Service doors of 8.5 kg on an indoor robot each hang from two pivots 222 mm apart, with the door's centre of mass 0.37 m from their axis. Each pivot turns in a fixed plastic bush of 8 mm bore, whose 15 mm flange is the datum and whose lower end lies 5.5 mm below it; the door's rail, 20 mm high with a 7 mm hole through it, starts 2 mm above the datum and can be reached from its top. The door opens 90° by hand, must not jump off when jolted but must lift off for repair, and 44 pivots are needed a year.

Weight and sideways pull both pass through this pin: 8.5 × 9.81 × 0.37 / 0.222 = 139 N sideways, and up to 83 N down. I turn it from stainless 304, which gives a smooth running face with no plating to wear off.

The pivot is 7.95 mm across and 9 mm long. Its bending at the flange, 139 N × 2.75 mm, makes only 8 MPa. A flange 15 × 2 mm fills the gap under the rail and rests on the bush.

Above it, a 6.95 mm spigot goes 16 mm into the rail and stops 4 mm short of the top, so a screw with a washer can pull the flange tight. The M5 thread ends within the spigot, which leaves the pivot solid. A groove 6 mm below the flange takes a retaining clip just under the bush; without the clip the door lifts off.

The model, in CadQuery:

```python
"""Hinge sleeve."""

import cadquery as cq

PIVOT_L, PIVOT_FLANGE, PIVOT_SPIGOT, SPIGOT_D, CLIP_GROOVE = 9, 2, 16, 7, (6, 6, 0.8)  # groove: diameter, depth below the flange, width; DIN 6799
PITCH = 0.8

C = 0.5
PIVOT_R, SPIGOT_R, PIVOT_TOP = 3.975, SPIGOT_D / 2 - 0.025, PIVOT_FLANGE + PIVOT_SPIGOT
HINGE_SLEEVE = [(0, -PIVOT_L), (PIVOT_R - C, -PIVOT_L), (PIVOT_R, C - PIVOT_L), (PIVOT_R, 0), (7.5, 0), (7.5, PIVOT_FLANGE), (SPIGOT_R, PIVOT_FLANGE), (SPIGOT_R, PIVOT_TOP - 0.3), (SPIGOT_R - 0.3, PIVOT_TOP), (0, PIVOT_TOP)]
TAP_D, TAP_DEPTH = 5, 12

sleeve = cq.Workplane("XZ").polyline(HINGE_SLEEVE).close().revolve(360, (0, 0, 0), (0, 1, 0))

# blind tap
top = cq.Workplane("XY", origin=(0, 0, PIVOT_TOP))
thread = top.circle(TAP_D / 2).extrude(-TAP_DEPTH)
core = top.circle((TAP_D - PITCH) / 2).extrude(-(TAP_DEPTH + 3 * PITCH))
sleeve = sleeve.cut(thread).cut(core)

d, below, width = CLIP_GROOVE
groove = cq.Workplane("XY", origin=(0, 0, -below - width)).circle(10 / 2).circle(d / 2).extrude(width)

result = sleeve.cut(groove)
```
